Torch hoses and the 130 A cutting current are joined in a sheet-metal box on a robot's arm. The lid closes it against sparks and must come off without disturbing the gas line.

Datum: the middle of the box's underside; x along it, y across, z up.

1. The tray has a floor of 246 x 100 mm, end walls 92 mm wide and 80 mm high, and side lips 36 mm high whose outer faces are at y ±50.
2. The lips have M4 nuts at x ±100, z 26.
3. On the +y side a pad of the coupling sticks out above the lip. It is 60 mm wide and 20 high, centred at x 35, z 48. A gas valve is screwed to it, starting at y 53, and stays there.
4. The lid lifts straight up.
5. The floor rests on a plate at z 0, which the lid must not scrape.
6. Spatter, dust and daily knocks.
7. 300 a year.
8. The tray is painted and wired to earth. The lid must be earthed too, as it covers live joints.

Since the tray has its own ends, the lid only needs a top and two long sides. It is a U, folded with two bends from 2 mm 5052-H32, and nothing has to be welded. Powder coat protects it from dirt and wear; hot spatter burns the coat, but the sheet stops it. The coat also insulates, and with coat all over nothing would surely earth the lid. So a 10 mm circle round one screw hole is masked and stays bare on the outside, where the screw's head joins the lid to the nut and the tray.

It is 246 mm long, and its sides lie over the tray's lips, so sparks that run down them don't find an open edge. They end 2 mm above the plate. The tray is 100 mm wide. At that width inside, the coats on lid and tray, four layers of some 0.08 mm, would make the lid 0.3 mm too tight, so its sides are 100.6 mm apart. That leaves a slit of 4.3 mm at both edges of each end wall, where sparks would get in. So a strip of silicone sponge, 7 mm wide and 5 mm thick, is glued upright inside each side at both ends, over the side's full height. The end wall's edge squeezes it to some 4.1 mm between the coats, which closes the slit.

The gas valve decides the rest. A closed window round the pad would trap the lid, so the opening is a notch, open at the bottom: 62 mm wide and reaching up to z 59. It clears the pad by 1 mm at each side and on top. The lid's outer face is at y 52.3, 0.7 mm from the valve, and slides up past it.

Four 4.5 mm holes at z 26 meet the nuts in the lips. The screws go in from the sides.

The model, in build123d:

```python
"""Hose box lid."""

import math
from collections import namedtuple
from build123d import *

Y = Vector(0, 1, 0)
ADD = Mode.ADD
CUT = Mode.SUBTRACT
PITCH = {3: 0.5, 4: 0.7, 5: 0.8, 6: 1, 8: 1.25, 10: 1.5, 12: 1.75, 16: 2}
TAP_DRILL = {3: 2.5, 4: 3.3, 5: 4.2, 6: 5, 8: 6.8, 10: 8.5, 12: 10.2}
CLEARANCE = {3: 3.4, 4: 4.5, 5: 5.5, 6: 6.6, 8: 9, 10: 11, 12: 13.5, 16: 18}
DRILL_POINT = 140
HOSE_BOX = (246, 100, 80)
HOSE_BOX_SHEET = 2
Holes = namedtuple("Holes", "spots out size depth kind sink fine", defaults=[None, None])


def facing(at, out):
    return Plane(origin=at, z_dir=out)


def turned(profile, frame=Plane.XY, mode=ADD):
    """Revolves (radius, height) corners about the frame's z; a third number rounds that corner."""
    with BuildSketch(Plane(frame.origin, frame.x_dir, -frame.y_dir)) as half:
        with BuildLine():
            Polyline([p[:2] for p in profile], close=True)
        make_face()
        for p in profile:
            if len(p) > 2:
                fillet(half.vertices().sort_by_distance(p[:2])[0], p[2])
    revolve(half.sketch, Axis(frame.origin, frame.z_dir), mode=mode)


def block(x0, x1, y0, y1, z0, z1, mode=ADD, corner=0, frame=Plane.XY):
    with BuildSketch(frame.offset(z0)) as plan:
        with Locations(((x0 + x1) / 2, (y0 + y1) / 2)):
            RectangleRounded(x1 - x0, y1 - y0, corner) if corner else Rectangle(x1 - x0, y1 - y0)
    extrude(plan.sketch, z1 - z0, mode=mode)


def pitch_of(holes):
    return holes.fine or PITCH.get(holes.size, 0)


def drill_depth(holes):
    """How deep the drill's full diameter goes."""
    return holes.depth + {"tap": 3 * pitch_of(holes), "ream": 1}.get(holes.kind, 0)


def drill_size(holes):
    if holes.kind.startswith("tap"):
        return holes.size - holes.fine if holes.fine else TAP_DRILL[holes.size]
    return CLEARANCE[holes.size] if holes.kind == "clear" else round(holes.size - 0.2 * holes.kind.startswith("ream"), 1)


def drill(*groups):
    for holes in groups:
        core, deep = drill_size(holes) / 2, drill_depth(holes)
        radius = core if holes.kind == "clear" else holes.size / 2
        profile = [(0, 0), (radius, 0), (radius, -holes.depth)]
        if holes.sink:
            profile[1:2] = [(holes.sink[0] / 2, 0), (holes.sink[0] / 2, -holes.sink[1]), (radius, -holes.sink[1])]
        if deep > holes.depth:
            profile += [(core, -holes.depth), (core, -deep), (0, -deep - core / math.tan(math.radians(DRILL_POINT / 2)))]
        else:
            profile.append((0, -deep))
        with BuildPart(mode=Mode.PRIVATE) as hole:
            turned(profile)
        with Locations(*[facing(spot, holes.out) for spot in holes.spots]):
            add(hole.part, mode=CUT)


def folded(path, thickness, frame, width, inside=None):
    """A strip bent along its middle line; the inside radius is one thickness unless it is given."""
    with BuildSketch(frame) as edge:
        with BuildLine():
            FilletPolyline(path, radius=(inside or thickness) + thickness / 2)
        trace(line_width=thickness)
    extrude(edge.sketch, width / 2, both=True)


LID_SCREWS = (200, 26)
LID_PLAY = 0.3  # on each side, for the coats on lid and tray
BOX_NUTS = [Holes([Vector(x * LID_SCREWS[0] / 2, side * HOSE_BOX[1] / 2, LID_SCREWS[1]) for x in (-1, 1)], Y * side, 4, HOSE_BOX_SHEET, "clinch") for side in (-1, 1)]
# Round one of these a 10 mm circle stays bare on the outside: its screw earths the lid
LID_HOLES = [Holes([spot + taps.out * (HOSE_BOX_SHEET + LID_PLAY) for spot in taps.spots], taps.out, 4, HOSE_BOX_SHEET, "clear") for taps in BOX_NUTS]
GAS_PORT, VALVE_PAD = Vector(35, HOSE_BOX[1] / 2 + HOSE_BOX_SHEET + 1, 48), (60, 20)
LID_NOTCH = (VALVE_PAD[0] + 2, GAS_PORT.Z + VALVE_PAD[1] / 2 + 1)

half, top = (HOSE_BOX[1] + HOSE_BOX_SHEET) / 2 + LID_PLAY, HOSE_BOX[2] + HOSE_BOX_SHEET / 2
# This is the sheet alone; the four strips of sponge are glued in after coating
with BuildPart() as lid:
    folded([(-half, HOSE_BOX_SHEET), (-half, top), (half, top), (half, HOSE_BOX_SHEET)], HOSE_BOX_SHEET, Plane.YZ, HOSE_BOX[0])
    block(GAS_PORT.X - LID_NOTCH[0] / 2, GAS_PORT.X + LID_NOTCH[0] / 2, 0, HOSE_BOX[1], 0, LID_NOTCH[1], CUT)
    drill(*LID_HOLES)

result = lid.part
```
